On the end of an oval CD player, 153 x 129 mm at the rim, a fingertip pushes this piece inward to free the lid, but a flat object pressed on the rim must not. With x, y from the spindle and z from the table, its opening spans y ±10.3 and z 8.5 to 16.2; inside it runs between rails at y ±7.2, topped at z 14.45, and a ceiling at z 16.2, with fixed 2 mm pegs at (66.5, ±7.2). The lid's catch is a loop at x 69.8 to 71.8, 8.4 mm wide, with an eye 4.8 mm wide from z 14.5 to 16.6 and a tip at z 11.5 that is bevelled on its inner side, 1.5 mm across and 2.5 mm high, and it must snap in again from above; a spring leg at x 62.2, y 1.4 to 2.2, pushes outward with 3 to 5 N, the finger with up to 10 N, 200,000 pieces a year.

Pushing in must pull a nose out of the loop, so the plate has a window round the loop and the nose points outward from the window's inner edge. It enters the loop by 1.6 mm. The face stands 0.8 mm proud of the rim: pressed flush, the nose still holds by 0.8 mm.

Two slots over the pegs allow 2.1 mm of stroke, 0.5 mm more than release needs, and stop the knob both ways. A 10 N push at one end of the face puts about 12 N on the nearer peg.

The piece is moulded in ABS with a straight pull. Its plate is 1.4 mm thick, which leaves 0.35 mm of play in height between rails and ceiling. The face is 20 mm wide and 7.2 mm high, and follows the rim's curve.

The nose is 3 mm wide in the 4.8 mm eye, with bevelled corners to find it. Its top slopes by 0.7 mm and meets the bevel on the loop's tip, so that the descending loop pushes the knob aside. A small tab at the back meets the spring's leg.

CAD program (CadQuery, mm):

```python
"""Release knob."""

from math import radians, sqrt, tan
import cadquery as cq

A, B = 76.5, 64.5
DRAFT = 0.7
PLAY = 0.3
LOOP_X = (69.8, 71.8)
LOOP_HALF = 4.2
LOOP_PLAY = 0.6
KNOB_HALF, KNOB_PROUD, KNOB_STROKE = 10, 0.8, 2.1
KNOB_Z, KNOB_TOP_Z, KNOB_FACE_Z = 14.6, 16, 8.8
KNOB_BACK_X, KNOB_FACE_X, NOSE_X, NOSE_HALF = 64.4, 74.8, LOOP_X[0] + 1.6, 1.5
PEG_X, PEG_Y, PEG_D = 66.5, 7.2, 2
LATCH_POST_X = 59.7
LATCH_LEVER = 5
LATCH_WIRE = 0.6
LATCH_COIL_R = 2.2

PLATE_T = KNOB_TOP_Z - KNOB_Z


def block(xs, ys):
    """A straight block or pocket through the plate's thickness."""
    return cq.Workplane("XY", origin=(xs[0], ys[0], KNOB_Z)).box(
        xs[1] - xs[0], ys[1] - ys[0], PLATE_T, centered=False
    )


def span(half, middle=0):
    return middle - half, middle + half


face = (A + KNOB_PROUD, B + KNOB_PROUD)

# the grip narrows toward its lower end
grip_h = KNOB_Z - KNOB_FACE_Z
inset = grip_h * tan(radians(DRAFT))
grip_x, grip_l = (KNOB_FACE_X + A + 2) / 2, A + 2 - KNOB_FACE_X
grip = (
    cq.Workplane("XY", origin=(grip_x, 0, KNOB_FACE_Z))
    .rect(grip_l - 2 * inset, 2 * (KNOB_HALF - inset))
    .workplane(offset=grip_h)
    .rect(grip_l, 2 * KNOB_HALF)
    .loft(ruled=True)
)

oval = (
    cq.Workplane("XY", origin=(0, 0, KNOB_FACE_Z))
    .ellipse(face[0] - 0.1, face[1] - 0.1)
    .workplane(offset=grip_h)
    .ellipse(*face)
    .workplane(offset=PLATE_T)
    .ellipse(face[0] - 0.05, face[1] - 0.05)
    .loft(ruled=True)
)

nose = (
    cq.Workplane("XZ")
    .polyline([
        (LOOP_X[0] - 1, KNOB_Z),
        (NOSE_X, KNOB_Z),
        (NOSE_X, KNOB_Z + 0.5),
        (NOSE_X - 0.7, KNOB_TOP_Z),
        (LOOP_X[0] - 1, KNOB_TOP_Z),
    ])
    .close()
    .extrude(NOSE_HALF, both=True)
)

# bevels that find the loop's eye
bevels = (
    cq.Workplane("XY", origin=(0, 0, KNOB_Z))
    .pushPoints([(NOSE_X, y) for y in span(NOSE_HALF + 0.6)])
    .polygon(4, 1.8 * sqrt(2))
    .extrude(PLATE_T)
)

# the spring bears here
spring_rest = block(
    (LATCH_POST_X + LATCH_COIL_R + LATCH_WIRE / 2, KNOB_BACK_X),
    (PEG_Y - LATCH_LEVER - 1.4, PEG_Y - LATCH_LEVER),
)

# the slots' ends limit the stroke
slots = (
    cq.Workplane("XY", origin=(0, 0, KNOB_Z))
    .pushPoints([(PEG_X + KNOB_STROKE / 2, y) for y in span(PEG_Y)])
    .slot2D(KNOB_STROKE + PEG_D, PEG_D + PLAY)
    .extrude(PLATE_T)
)

result = (
    grip
    .union(block((KNOB_BACK_X, A + 2), span(KNOB_HALF)))
    .intersect(oval)
    .cut(block((LOOP_X[0] - LOOP_PLAY, KNOB_FACE_X), span(LOOP_HALF + LOOP_PLAY)))
    .union(nose)
    .cut(bevels)
    .union(spring_rest)
    .cut(slots)
)
```
